A 1.2 kg battery lies on its 151 × 94 mm side in a sheet-metal tray, and something must keep it from rattling while the robot drives over rough ground. The tray's floor is 80 mm wide and 152 mm long between two upturned lips, with 2 mm bend radii at their feet. A rigid clamp above leaves 67 mm between tray floor and clamp, and the battery is 65 mm thick. Jolts reach 3 g. Two are wanted, one per battery, and they must stay put when the battery is lifted out.

The battery leaves a 2 mm gap under the clamp, and both battery and clamp are rigid, so the pad has to be springy and thicker than the gap. Foam 3 mm thick is squeezed by 1 mm, which holds the battery down and takes up its tolerance.

It covers the tray's full 80 mm width but is only 148 mm long, so its ends stop where the bend radii begin and it lies flat. At 3 g the battery presses with 1.2 × 9.81 × 3 = 35 N. Over 80 × 148 mm that's 3 kPa, little for a foam.

The outline is laser-cut from self-adhesive sheet, so it stays in the tray. The corners have a 5 mm radius, which keeps them from peeling.

The model, in build123d:

```python
"""Battery pad."""

from build123d import *

BEND_R = 2
BATTERY_L = 151
BATTERY_PAD_T = 3
BATTERY_TRAY_SPAN = BATTERY_L + 1
BATTERY_TRAY_W = 80


def battery_pad_outline():
    with BuildSketch() as outline:
        RectangleRounded(BATTERY_TRAY_W, BATTERY_TRAY_SPAN - 2 * BEND_R, 5)
    return outline.sketch


outline = battery_pad_outline()
thickness = BATTERY_PAD_T
drilled = ()

with BuildPart() as piece:
    extrude(outline, thickness, dir=(0, 0, 1))
    for d, places in drilled:
        with Locations(*places):
            Hole(d / 2)

result = piece.part
```
